An earth-leakage breaker passes both load conductors through a ring-shaped current transformer. If their currents differ, the ring's winding feeds an amplifier. This brief covers the magnetic core alone.

- Signal: 22 mA of difference at 50 Hz must drive close to 22 µA through 270 ohms from a 1,000-turn winding.
- Conductors: two, each 4 mm across its sleeving, with centres 3.26 mm either side of the ring's axis.
- Covering: the core lies in a plastic cup with 0.7 mm walls and floor. The winding over the cup adds 0.5 mm on every side.
- Outside: two ribs of the case, 21.8 mm apart, hold the finished ring.
- Along the axis: a welded terminal tongue stands 8.8 mm from the face on which the finished ring sits.
- Indoors, -5 to 40 °C.
- 500,000 a year, one in each breaker.

With so little current, the core must use up almost none of it for its own magnetising. The winding's reactance should therefore be at least ten times the 270 ohm load, which at 50 Hz means 8.6 H.

The conductors need a circle of 2 x (3.26 + 2) = 10.5 mm. A core bore of 13.8 mm leaves 11 mm once clearance, cup and winding are on. Outside, 18.8 mm grows to 21.6 mm and fits between the ribs. With a height of 4.1 mm the section is 2.5 x 4.1 = 10.3 mm², on a mean path of 51 mm. Wound ribbon fills about 80% of that, which leaves 8.2 mm² of metal.

For 8.6 H, that much metal needs a relative permeability of about 43,000. Nanocrystalline ribbon exceeds this at very weak fields, while ordinary silicon steel falls far short.

The ribbon is 0.02 mm thick, so about 100 layers are wound into a ring and then annealed. A wound ring has no air gap across the flux, which would cost much of the permeability.

The cup's walls stand at 13.4 and 19.2 mm, and the core is 0.2 mm clear of each. Annealed ribbon is brittle and loses permeability when squeezed, so a core that filled the cup from wall to wall could not go in safely. It would have 9.5 mm² of metal and need a permeability of only 37,000, but nanocrystalline ribbon exceeds 43,000 too.

CAD program (build123d, mm):

```python
"""Toroid core. Both main leads pass through it"""

from build123d import *

TOROID_D = 21.6
TOROID_BORE = 11
TOROID_W = 6
WINDING = 0.5
CUP = 0.7
PLAY = 0.2  # between the core and each wall of its cup


def shape(points):
    with BuildSketch(mode=Mode.PRIVATE) as sketch:
        with BuildLine():
            Polyline(points, close=True)
        make_face()
    return sketch.sketch


def ring(bore, outside, low, high):
    return [(bore / 2, low), (outside / 2, low), (outside / 2, high), (bore / 2, high)]


def toroid_ring(inset, top=None, play=0):
    return ring(TOROID_BORE + 2 * (inset + play), TOROID_D - 2 * (inset + play), inset, TOROID_W - (inset if top is None else top))


profile = toroid_ring(WINDING + CUP, WINDING + 0.2, PLAY)
axis = Axis.Z

with BuildPart() as piece:
    with BuildSketch(Plane.XZ):
        add(shape(profile))
    revolve(axis=axis)

result = piece.part
```
